- Upper half of a toy's hand-held remote. Datum: the seam plane, on the centre line; y points to the front.
- Lower half: 90 mm long, half-width 10.5 mm at y 45, 21 at y 17 and 11.5 at y -45. Its lip stands 1 mm high, 1 mm in from the skin. Its 2.3 mm screws come up at (±8.6, 32.4) and (0, -38).
- Circuit board: top face at z 7.2, holes at (±11.5, 9), lamp at y 35.
- Rubber keypad on the board: mat top at z 8.0, keys to z 13.7. Five keys of 11.6 × 7 mm at x 0, from y 24.5 back at 8.7 mm pitch; two of about 9 × 9.6 mm at (±5.4, -20.5).
- Infrared emitter: 3 mm, lying in the seam at the front.
- Keys need about 2 N; children drop the remote.
- 100,000 a year.

This half carries the works: keypad and board go in from below, and the lower half closes over them. ABS suits a shell that is dropped and held, with walls of about 1.4 mm.

The top lies at z 12, so the keys stand 1.7 mm proud. Their openings are 0.2 mm larger all round. Between the five keys that leaves bars only 1.3 mm wide. The rear pair lies in a 0.4 mm recess, so the 1.4 mm bar between those two is only 1.0 mm thick, the weakest place of the shell.

Two bosses come down to the board at z 7.2 and take its screws. Two ribs beside the row of keys press the mat at z 8.0, so that a pushed key does not lift its neighbour.

Three larger bosses reach the seam for the closing screws. Holes up to z 5.4 are deep enough for the screws, but would leave the front two solid and 5 mm thick from there up to the 1.4 mm skin, and the top would show sink marks over them. The holes of these two therefore run up to z 10.4, which leaves 1.6 mm above them; the rear one ends at z 5.4, close under the sloping back. Where the front two meet the skin, their walls are still 1.7 mm thick, so a faint mark may remain. A rebate 1.15 mm deep takes the 1 mm lip and keeps the edges in line. Half of the emitter's seat is notched into the front, and a 3 mm hole shows the lamp.

The part in build123d (millimetres):

```python
"""Remote top. Here z = 0 is the underside of the whole remote, and the seam lies at z = 11."""

import math
from build123d import *

DRAFT = 1.0
SMALL = dict(d=1.7, pilot=1.3, clear=2.0, boss=3.8, recess=3.8)
LARGE = dict(d=2.3, pilot=1.8, clear=2.6, boss=4.8, recess=4.8)
LIP = 1
REMOTE_BOARD = 1.2
REMOTE_OUTLINE = [(10.5, 45), (21, 17), (11.5, -45)]
REMOTE_CROWN = [(8.5, 42), (17, 17), (11.5, -28)]
REMOTE_SEAM = 11
REMOTE_TOP = 23
KEY_PITCH, KEY_SIZE = 8.7, (11.6, 7)
KEYS = [(0, 24.5 - k * KEY_PITCH) for k in range(5)]
PAIR_KEYS = [(-5.4, -20.5), (5.4, -20.5)]
LAMP_Y = 35
REMOTE_BOARD_Z, REMOTE_BOARD_HOLES = 17, [(-11.5, 9), (11.5, 9)]
REMOTE_SCREWS = [(-8.6, 32.4), (8.6, 32.4), (0, -38)]
MAT = 0.8


def plane(along, level):
    return {"x": Plane.YZ.offset(level), "y": Plane.XZ.offset(-level), "z": Plane.XY.offset(level)}[along]


def outline(*corners):
    """A flat face through corners (u, v) or (u, v, radius)."""
    if sum(a[0] * b[1] - a[1] * b[0] for a, b in zip(corners, corners[1:] + corners[:1])) < 0:
        corners = corners[::-1]
    face = Face(Wire.make_polygon([c[:2] for c in corners]))
    for u, v, *radius in corners:
        if radius and radius[0]:
            face = face.fillet_2d(radius[0], [face.vertices().sort_by_distance((u, v, 0))[0]])
    return face


def both_sides(*corners):
    """The corners of an outline that is symmetric about its v axis."""
    return [*corners, *((-c[0], *c[1:]) for c in corners[::-1] if c[0])]


def box(u0, u1, v0, v1, radius=0):
    return outline((u0, v0, radius), (u1, v0, radius), (u1, v1, radius), (u0, v1, radius))


def disc(at, d):
    return Face(Wire.make_circle(d / 2, Plane(origin=(*at, 0))))


def merged(*faces):
    first, *others = (face if face.normal_at().Z > 0 else -face for face in faces)
    (face,) = first.fuse(*others).clean().faces()
    return face


def prism(face, start, end, along="z", draft=DRAFT):
    """The face drawn from start to end, narrowing by the draft."""
    face = plane(along, start).location * face
    way = plane(along, end).origin - plane(along, start).origin
    if not draft:
        return Solid.extrude(face, way)
    return Solid.extrude_taper(face if face.normal_at().dot(way) > 0 else -face, way, draft)


def cone(at, d, start, end, along="z", draft=DRAFT, tip=None):
    """A round pin of diameter d at start, narrowing by the draft or to the diameter tip."""
    a, b = (plane(along, level).from_local_coords(at) for level in (start, end))
    tip = d - 2 * abs(end - start) * math.tan(math.radians(draft)) if tip is None else tip
    axis = Plane(origin=a, x_dir=plane(along, 0).x_dir, z_dir=b - a)
    return Solid.make_cylinder(d / 2, abs(end - start), axis) if tip == d else Solid.make_cone(d / 2, tip / 2, abs(end - start), axis)


def block(x0, x1, y0, y1, z0, z1):
    return Solid.make_box(abs(x1 - x0), abs(y1 - y0), abs(z1 - z0), Plane(origin=(min(x0, x1), min(y0, y1), min(z0, z1))))


def lofted(along, *sections, ruled=True):
    """A solid through sections (level, face)."""
    return Solid.make_loft([(plane(along, level).location * face).outer_wire() for level, face in sections], ruled)


def cut(*tools):
    add(list(tools), mode=Mode.SUBTRACT)


def pilot(at, screw, start, end, along="z"):
    return cone(at, screw["pilot"] + 0.04, start, end, along, 0.5)


def remote_outline(corners, inset=0.0):
    return outline(*both_sides(*((x - inset, y - math.copysign(inset, y) * (abs(y) > 20), 3.5 - inset) for x, y in corners)))


def remote_top_body(inset=0.0):
    return lofted("z", (REMOTE_SEAM, remote_outline(REMOTE_OUTLINE, inset)), (14.5 - inset / 2, remote_outline(REMOTE_OUTLINE, inset + 0.15)), (REMOTE_TOP - inset, remote_outline(REMOTE_CROWN, inset * 0.5)))


def key_outlines(grow=0.0):
    wide, high = (size / 2 + grow for size in KEY_SIZE)
    faces = [box(x - wide, x + wide, y - high, y + high, 1.2) for x, y in KEYS]
    for x, y in PAIR_KEYS:
        s, half = math.copysign(1, x), 4.5 + grow
        corners = [(-half, -half + 1), (-half + 1, -half - 0.3), (half - 2.6, -half - 0.3), (half, -half + 3), (half, half - 1.4), (half - 2, half + 0.3), (-half, half + 0.3)]
        faces.append(outline(*((x + s * u, y + v, 0.6) for u, v in corners)))
    return faces


def emitter_notch():
    return cone((0, REMOTE_SEAM), 3.06, 42, 47, "y", 0).fuse(cone((0, REMOTE_SEAM), 4, 42, 43.45, "y", 0))


MAT_LOW = REMOTE_BOARD_Z + REMOTE_BOARD
MAT_TOP = MAT_LOW + MAT

with BuildPart() as top:
    add(remote_top_body())
    cut(remote_top_body(1.4), prism(remote_outline(REMOTE_OUTLINE, 0.93), REMOTE_SEAM, REMOTE_SEAM + LIP + 0.15, draft=0))
    posts = [cone(at, LARGE["boss"] + 0.4, REMOTE_TOP, REMOTE_SEAM) for at in REMOTE_SCREWS] + [cone(at, SMALL["boss"] + 0.2, REMOTE_TOP, MAT_LOW) for at in REMOTE_BOARD_HOLES]
    posts += [block(s * 7.2, s * 8.2, -13, 27, MAT_TOP, REMOTE_TOP) for s in (-1, 1)]  # press the keypad on the board
    add([s for post in posts for s in (post & remote_top_body(0.6)).solids()])
    cut(*(pilot(at, LARGE, REMOTE_SEAM, REMOTE_SEAM + (10.4 if at[1] > 0 else 5.4)) for at in REMOTE_SCREWS), *(pilot(at, SMALL, MAT_LOW, MAT_LOW + 3.6) for at in REMOTE_BOARD_HOLES))  # the front two run on up to the skin, against sink marks
    cut(*(prism(key, REMOTE_TOP, REMOTE_TOP - 1.4, draft=0) for key in key_outlines(0.2)), emitter_notch())
    cut(prism(merged(disc((0, LAMP_Y), 5.6), box(-1.3, 1.3, 27, 43)), REMOTE_TOP, REMOTE_TOP - 0.3, draft=0))
    cut(prism(merged(*key_outlines(1.05)[len(KEYS):]), REMOTE_TOP, REMOTE_TOP - 0.4, draft=0))  # the pair of keys lies in a recess
    cut(cone((0, LAMP_Y), 3, REMOTE_TOP, REMOTE_TOP - 2, draft=0))

result = top.part
```
